This skin covers the inverter bay at the tail of an electric mower. With two welded cheeks it forms a lift-off hood.

x is from the centreline, y rearward from the machine's centre, z from the ground, in mm.
- The cheeks' outer faces are at x = ±524. Each also fills a triangle of the upper corner, between (±400, 735, 696), (±524, 837, 594) and (±524, 515, 696).
- Ahead, a foam seal 12 thick is glued to a wall at y = 425; it seals when squeezed to 8.
- The bay's own rear wall has its outer face at y = 876 and its top at z = 540. Overlap it against rain, with 2 of play.
- It carries a stop button and a tow socket, each for a 22 mm panel hole, and a 40 mm charging inlet, all easy to reach.
- Fans push 192 m³/h out through it.
- 40 a year.

Two folds make the whole skin: a flat top, a 45 degree slope and a short drop at the tail. At 40 a year that beats any moulded shape. I use 2 mm 5052, light enough to lift off and left unpainted.

The front edge stops at y = 433, which squeezes the seal to 8 mm. The tail's outer face is at 880, so its inner face clears the bay's wall by 2 mm. It reaches down to z = 512 and overlaps that wall by 28 mm. The upper corners are cut back to the cheeks' triangles.

Everything a person touches is on the slope, which faces someone standing behind: the stop button in the middle, inlet and tow socket 120 mm to either side.

Eighteen slots of 90 × 6 mm beside them open 96 cm², so the air leaves at under 6 m/s. Rain can enter there too, so what lies below must drain.

CAD program (CadQuery, mm):

```python
"""Rear hood, drawn half a turn about z from its place on the mower: here the tail points to -y, and x is reversed too."""

import math
import cadquery as cq

HOOD_X, HOOD_TOP, HOOD_LOW, HOOD_T = 524, 696, 512, 2
NOSE_Y, NOSE_Z, HOOD_BACK = -880, 551, -433
RIDGE_Y = NOSE_Y + HOOD_TOP - NOSE_Z
FACET_X, FACET_BACK, FACET_DROP = 400, -515, 102
CHARGE_U, TOW_U = 120, -120
PANEL_HOLE = 22.3  # IEC 60947-5-1 switch hole

BEND_R = 2  # inside the fold
OUTER_R = BEND_R + HOOD_T
SETBACK = OUTER_R * math.tan(math.radians(45 / 2))  # from the sharp fold to the start of the bend

SLOPE = cq.Plane(
    origin=(0, (NOSE_Y + RIDGE_Y) / 2, (NOSE_Z + HOOD_TOP) / 2), xDir=(1, 0, 0), normal=(0, -1, 1)
)
SLOPE_LENGTH = (HOOD_TOP - NOSE_Z) * math.sqrt(2)
DROP_LENGTH = FACET_DROP * math.sqrt(2)


def bend(y, z, start, half_width):
    """A 45 degree bend about the x-parallel axis through y, z, from the angle start."""
    def at(radius, angle):
        a = math.radians(angle)
        return y + radius * math.cos(a), z + radius * math.sin(a)

    return (
        cq.Workplane("YZ")
        .moveTo(*at(OUTER_R, start))
        .threePointArc(at(OUTER_R, start + 22.5), at(OUTER_R, start + 45))
        .lineTo(*at(BEND_R, start + 45))
        .threePointArc(at(BEND_R, start + 22.5), at(BEND_R, start))
        .close()
        .extrude(half_width, both=True)
    )


# half widths of the top and the slope where they meet the ridge bend
top_x = FACET_X + SETBACK * (HOOD_X - FACET_X) / (FACET_BACK - RIDGE_Y)
slope_x = FACET_X + SETBACK * (HOOD_X - FACET_X) / DROP_LENGTH

top = (
    cq.Workplane("XY", origin=(0, 0, HOOD_TOP))
    .polyline([
        (-top_x, RIDGE_Y + SETBACK),
        (top_x, RIDGE_Y + SETBACK),
        (HOOD_X, FACET_BACK),
        (HOOD_X, HOOD_BACK),
        (-HOOD_X, HOOD_BACK),
        (-HOOD_X, FACET_BACK),
    ])
    .close()
    .extrude(-HOOD_T)
)

slope = (
    cq.Workplane(SLOPE)
    .polyline([
        (-slope_x, SLOPE_LENGTH / 2 - SETBACK),
        (slope_x, SLOPE_LENGTH / 2 - SETBACK),
        (HOOD_X, SLOPE_LENGTH / 2 - DROP_LENGTH),
        (HOOD_X, -SLOPE_LENGTH / 2 + SETBACK),
        (-HOOD_X, -SLOPE_LENGTH / 2 + SETBACK),
        (-HOOD_X, SLOPE_LENGTH / 2 - DROP_LENGTH),
    ])
    .close()
    .extrude(-HOOD_T)
)

nose = cq.Workplane("XY", origin=(-HOOD_X, NOSE_Y, HOOD_LOW)).box(
    2 * HOOD_X, HOOD_T, NOSE_Z - SETBACK - HOOD_LOW, centered=False
)

hood = (
    top
    .union(bend(RIDGE_Y + SETBACK, HOOD_TOP - OUTER_R, 90, min(top_x, slope_x)))
    .union(slope)
    .union(bend(NOSE_Y + OUTER_R, NOSE_Z - SETBACK, 135, HOOD_X))
    .union(nose)
)

panel_holes = (
    cq.Workplane(SLOPE).pushPoints([(0, 0), (TOW_U, 0)]).circle(PANEL_HOLE / 2).extrude(5, both=True)
)
charge_hole = cq.Workplane(SLOPE).center(CHARGE_U, 0).circle(40.3 / 2).extrude(5, both=True)
vents = (
    cq.Workplane(SLOPE)
    .pushPoints([(s * (220 + 18 * k), -10) for s in (1, -1) for k in range(9)])
    .slot2D(90, 6, 90)
    .extrude(5, both=True)
)  # air for the blade inverters

result = hood.cut(panel_holes).cut(charge_hole).cut(vents)
```
